In a pipetting head, 96 pistons hang from a plate that a motor raises and lowers by 40 mm. This part lies under that plate and holds the pistons' heads against it. Zero is the centre of the piston field.

- Pistons: 12 x 8 at 9 mm pitch, shank 4 mm, head 6 mm across and 2 mm high. Each centres itself in a fixed seal below, so it must be free to shift sideways.
- Each piston moves 12.57 µL per mm. End play may cost at most 0.4 µL when the direction changes.
- Seal drag on the upstroke: 520 N in all at breakaway, an estimate to be tested.
- Driven plate above: flat, 10 mm thick.
- Two guide posts, 7.97 mm, pass at x = ±61. The driven plate is guided on them.
- On the way down the underside pushes four rod heads, 7 mm across, at x = ±61, y = ±28, with about 74 N each. It then lands on a flat plate.
- Fixed arms at x = ±71.
- 300 machines a year, one each.

End play decides the accuracy here: 0.4 / 12.57 = 0.032 mm. So each piston head sits in a recess 2.015 ±0.005 mm deep, closed by the driven plate. All 96 recesses are milled from the same face, so their depths agree. A depth of 2.03 mm would leave only 0.002 mm of the limit for errors in recess and head. The pistons' designer is asked to hold the heads to 2 ±0.005 mm: the play is then 0.005 to 0.025 mm, or 0.31 µL at most. The plate is aluminium 6061, anodised.

Sideways the pistons are free. The recess is 6.5 mm for a 6 mm head and the hole 4.3 mm for a 4 mm shank, which gives 0.15 mm each way.

The plate is 6 mm thick. Under the heads 4 mm remains, ample for 520 / 96 = 5.4 N per piston. Sixteen M3 screws come down through the driven plate and find their threads here, so no screw head stands out of the underside that has to land flat.

Eight of them stand along y = ±40. Alone, they would let the 520 N bow the plate away from the driven plate over the 80 mm between them: by 0.004 mm if its edges are held stiffly, by 0.02 mm if they can tilt, and by more with its 96 holes. On top of 0.025 mm of play that makes 0.36 to 0.57 µL in the middle even without the holes, against the 0.4 µL allowed. So the other eight stand among the pistons, at x = ±18 and ±54, y = ±18, where 1.6 mm of wall is left to the recesses. The longest span is 36 mm, and the bow about 0.001 mm. Through a row of holes the plate keeps only 0.4 of its stiffness, so the bow may reach 0.003 mm. With the play that is 0.028 mm, or 0.35 µL, which meets the limit.

The driven plate's designer is asked for eight more holes to match, 3.4 mm wide, with counterbores 6 mm wide and 3.3 mm deep. Four of these reach under the foot of the drive nut's tower, so their screws go in before it.

At 140 x 90 mm it passes the arms with 1 mm on each side. It is left solid over the four push rods. The post holes are 9.5 mm, well clear, because the guiding is done in the plate above.

The part in build123d (millimetres):

```python
"""Retainer."""

from build123d import *

def grid(us, vs):
    return [(u, v) for u in us for v in vs]


def pair(a, middle=0):
    return middle - a, middle + a


def row(count, pitch, middle=0):
    return [middle + (k - (count - 1) / 2) * pitch for k in range(count)]


WELLS = [(x, y) for y in row(8, -9) for x in row(12, 9)]  # ANSI/SLAS 4, 96 wells from A1 to H12
BLOCK_W = 90
SEAT_D = 6.5
PISTON_HEAD_H = 2
PISTON_WAY = 4.3
PISTON_FLOAT = 0.015  # the recess is 2.015 ±0.005 deep, for heads of 2 ±0.005
PLATE_L = 140
RETAINER_T = 6
PLATE_SCREWS = grid(row(4, 36), pair(40))
FIELD_SCREWS = grid(row(4, 36), pair(18))  # among the pistons, against the plate's bow
POSTS = grid(pair(61), [0])
SPRING_ROOM = 9.5
UP = (Align.CENTER, Align.CENTER, Align.MIN)
DOWN = (Align.CENTER, Align.CENTER, Align.MAX)


def on(way, level, points):
    """Places on a face that looks along way, at that level; points hold the two other coordinates."""
    k = "XYZ".index(way[1])
    normal = [float(way[0] + "1") * (n == k) for n in range(3)]
    return [Plane((*p[:k], level, *p[k:]), z_dir=normal).location for p in points]


def drill(places, d, depth):
    with Locations(*places):
        Cylinder(d / 2, depth, align=DOWN, mode=Mode.SUBTRACT)


with BuildPart() as plate:
    Box(PLATE_L, BLOCK_W, RETAINER_T, align=UP)
    drill(on("+Z", RETAINER_T, WELLS), PISTON_WAY, RETAINER_T)
    drill(on("+Z", RETAINER_T, WELLS), SEAT_D, PISTON_HEAD_H + PISTON_FLOAT)
    drill(on("+Z", RETAINER_T, POSTS), SPRING_ROOM, RETAINER_T)
    drill(on("+Z", RETAINER_T, PLATE_SCREWS + FIELD_SCREWS), 3, RETAINER_T)

result = plate.part
```
